An air piston lifts the needle rod of a small glue valve, and a spring helps to close it. 300 a year.

Datum: the piston's underside on its axis with the valve shut; z up.

- Cylinder: 18 mm bore in anodised aluminium, from z -12 to 14. Air at up to 7 bar acts on either side, sealed by a 14 x 2 O-ring.
- Rod: 4 mm, with a 3 mm end 6 mm long above a square shoulder. It must stay fixed for life.
- The rod's point must find its own centre in a fixed seat, and presses on it with up to 224 N.
- Spring: 12 mm outside, 1.4 mm wire, from the piston's top at z 8 to a cap at z 25. It must not wander sideways.
- Stop: an M5 screw on the axis, its tip at z 18. The piston must meet it after a 2 mm lift.
- Filtered, unoiled air.

It is a small round part with a groove, so it is turned from free-cutting brass, C360, and tumbled.

The head is 17.8 mm across in an 18 mm bore. With 0.1 mm free all round it floats on its O-ring, and the rod can centre itself in the seat. The groove's root is 14.6 mm, which leaves 1.7 mm for a 2 mm ring: a squeeze of 15 %.

The rod's end is pressed into a 2.98 mm hole, 0.02 mm under its size, until the shoulder meets the underside. The closing force then goes through the shoulder, not the press fit: 224 N on about 3.5 mm² is 64 MPa. The hole is 8 mm deep, so the rod never bottoms.

A 7 mm stem stands 8 mm above the head, inside the spring's 9.2 mm, and keeps it in place. Its top is at z 16, so it meets the stop screw after 2 mm.

The model, in build123d:

```python
"""Valve piston."""

from build123d import *

PRESS = 0.02
LEAD_IN = 0.5
BORE_D = 18
PISTON_H = 8
STEM_H = 8
ROD_END = 3
ROD_IN = 6
UP, DOWN, LEFT, RIGHT, FRONT, REAR = (0, 0, 1), (0, 0, -1), (-1, 0, 0), (1, 0, 0), (0, -1, 0), (0, 1, 0)
CUT = Mode.SUBTRACT
TURNS = {UP: (0, 0, 0), DOWN: (180, 0, 0), RIGHT: (0, 90, 0), LEFT: (0, -90, 0), REAR: (-90, 0, 0), FRONT: (90, 0, 0)}


def on(side, level, spots):
    """Places on the face that looks to that side; a spot is the two other coordinates, in the order x, y, z."""
    axis = [abs(v) for v in side].index(1)
    return [Location((*spot[:axis], level, *spot[axis:]), TURNS[side]) for spot in spots]


def coned(places, d, mouth):
    with Locations(*places):
        Cone(d / 2, mouth / 2, (mouth - d) / 2, align=(Align.CENTER, Align.CENTER, Align.MAX), mode=CUT)


def turned(outline, mode=Mode.ADD):
    """An outline of (radius, z) turned about z."""
    with BuildSketch(Plane.XZ) as face:
        Polygon(*outline, align=None)
    revolve(face.sketch, Axis.Z, mode=mode)


PISTON_D, PISTON_GROOVE, PISTON_BORE, STEM_D = BORE_D - 0.2, (14.6, 2.6), ROD_END - PRESS, 7  # the piston floats on its seal, so the rod finds the seat

out, (root, wide), bore = PISTON_D / 2, PISTON_GROOVE, PISTON_BORE / 2
low, high = (PISTON_H - wide) / 2, (PISTON_H + wide) / 2
with BuildPart() as piston:
    turned([(bore, 0), (out - LEAD_IN, 0), (out, LEAD_IN), (out, low), (root / 2, low), (root / 2, high), (out, high), (out, PISTON_H), (STEM_D / 2, PISTON_H), (STEM_D / 2, PISTON_H + STEM_H - LEAD_IN),
            (STEM_D / 2 - LEAD_IN, PISTON_H + STEM_H), (0, PISTON_H + STEM_H), (0, ROD_IN + 2), (bore, ROD_IN + 2)])
    coned(on(DOWN, 0, [(0, 0)]), PISTON_BORE, ROD_END + 0.4)

result = piston.part
```
